On a sewer robot's digging head, a leaning mast holds the chain case that drives the auger. This part is the plate between the mast's two side brackets. Sizes run up the mast from the auger's axis.

- Brackets: inner faces 88 mm either side of the middle, up to 479 mm.
- Below, the hood's skin lies 123 mm up at the plate's front face.
- The chain case slides in from behind, through the plate. It is 84 mm wide at most and reaches 437 mm up as it passes.
- The case is then held from behind by six M10 bolts, 63 mm either side, at 156, 218 and 280 mm.
- A motor guard hangs from two M8 bolts on the plate's top edge, 50 mm either side.
- The case passes on 440 N·m of drive reaction.
- Foul water. 40 a year.

Since the case has to pass through, the plate becomes an upturned U. The window is 86 mm wide, 1 mm clear each side, and ends at 442 mm, 5 mm over the highest point that passes. That leaves two legs 45 mm wide and a bridge 37 mm high, which keeps the legs in one plane while they are welded to the brackets.

It is laser-cut from 12 mm 304 plate. The six M10 holes are threaded in the plate itself, so no nuts are needed on the front, where the hood is in the way.

The reaction pulls on the outer bolts with 440 / 0.124 = 3.5 kN, 1.8 kN a side. Over the 25 mm from bolt to bracket, a 60 mm strip of leg bends at about 31 MPa.

Two M8 holes, 14 mm deep, are tapped into the top edge. They leave only 2 mm of metal on each face, enough for a guard but not for lifting.

The model, in build123d:

```python
"""Mast plate."""

import math
from build123d import *

BRACKET_Y = 88
HOOD_R = 168
HOOD_T = 4
MAST_BACK = 132
MAST_T = 12
MAST_TOP = 479
MAST_WINDOW = (43, 442)  # half its width, and its top: the chain case slides in through it
EAR_BOLT_Y = 63
EAR_BOLTS = (156, 218, 280)
GUARD_BOLT_YS = (-50, 50)
PITCH = {3: 0.5, 5: 0.8, 6: 1, 8: 1.25, 10: 1.5, 12: 1.75, 16: 2}
SIDES = (-1, 1)
Y = Vector(0, 1, 0)


def rounded(points, radius=0):
    """Edges along a line of points, with an arc at each inner corner; a corner given as (point, r) has a radius of its own."""
    spots = [(p if isinstance(p[0], Vector) else (Vector(p), radius)) if isinstance(p, tuple) else (p, radius) for p in points]
    edges, last = [], spots[0][0]
    for (a, _), (b, r), (c, _) in zip(spots, spots[1:], spots[2:]):
        u, v = (a - b).normalized(), (c - b).normalized()
        half = math.radians(u.get_angle(v)) / 2
        start, end = b + u * (r / math.tan(half)), b + v * (r / math.tan(half))
        if (start - last).length > 1e-6:
            edges.append(Edge.make_line(last, start))
        if r:
            edges.append(Edge.make_three_point_arc(start, b + (u + v).normalized() * (r / math.sin(half) - r), end))
        last = end
    return edges + ([Edge.make_line(last, spots[-1][0])] if (spots[-1][0] - last).length > 1e-6 else [])


def outline(*corners):
    """A face through corners (x, y) or (x, y, radius); the first is sharp."""
    spots = [(Vector(c[0], c[1]), c[2] if len(c) > 2 else 0) for c in corners]
    face = Face(Wire(rounded(spots + spots[:1])))
    return face if face.normal_at().Z > 0 else -face


def holes(d, *points):
    with Locations(*points):
        Circle(d / 2, mode=Mode.SUBTRACT)


def chamfered(profile):
    """Corners (r, z) or (r, z, chamfer) of a half section, as plain points."""
    points = []
    for k, (r, z, *c) in enumerate(profile):
        for other in (profile[k - 1], profile[(k + 1) % len(profile)]) if c else ():
            far = math.dist((r, z), other[:2])
            points.append((r + (other[0] - r) * c[0] / far, z + (other[1] - z) * c[0] / far))
        points += [] if c else [(r, z)]
    return points


def half_section(profile):
    return Plane.XZ * outline(*chamfered(profile))


def plain(at, along, d, depth):
    return {"at": tuple(at), "along": tuple(along), "d": d, "depth": depth}


def tapped(at, along, d, depth, pitch=None, drill=None):
    pitch = pitch or PITCH[d]
    return plain(at, along, round(d - pitch + 0.01, 1), drill or depth + 3 * pitch) | {"tap": d, "tap_depth": depth, "pitch": pitch}


def drill(spots):
    """Cuts drilled holes with their 118 degree points; a thread stands at its major diameter."""
    cutters = []
    for h in spots:
        r, thread = h["d"] / 2, [(h["tap"] / 2, 0), (h["tap"] / 2, h["tap_depth"]), (h["d"] / 2, h["tap_depth"])] if "tap" in h else [(h["d"] / 2, 0)]
        cutters.append(Plane(h["at"], z_dir=h["along"]) * Solid.revolve(half_section([(0, 0), *thread, (r, h["depth"]), (0, h["depth"] + 0.6 * r)]), 360, Axis.Z))
    add(cutters, mode=Mode.SUBTRACT)


MAST_FOOT = math.sqrt((HOOD_R + HOOD_T) ** 2 - (MAST_BACK - MAST_T) ** 2)
MAST_HOLES = [tapped((y, MAST_TOP, MAST_T / 2), -Y, 8, 14) for y in GUARD_BOLT_YS]

half, top = MAST_WINDOW
with BuildPart() as plate:
    with BuildSketch():
        add(outline((half, MAST_FOOT), (BRACKET_Y, MAST_FOOT), (BRACKET_Y, MAST_TOP), (-BRACKET_Y, MAST_TOP), (-BRACKET_Y, MAST_FOOT), (-half, MAST_FOOT), (-half, top, 4), (half, top, 4)))
        holes(10, *[(s * EAR_BOLT_Y, m) for m in EAR_BOLTS for s in SIDES])
    extrude(amount=MAST_T)
    drill(MAST_HOLES)

result = plate.part
```
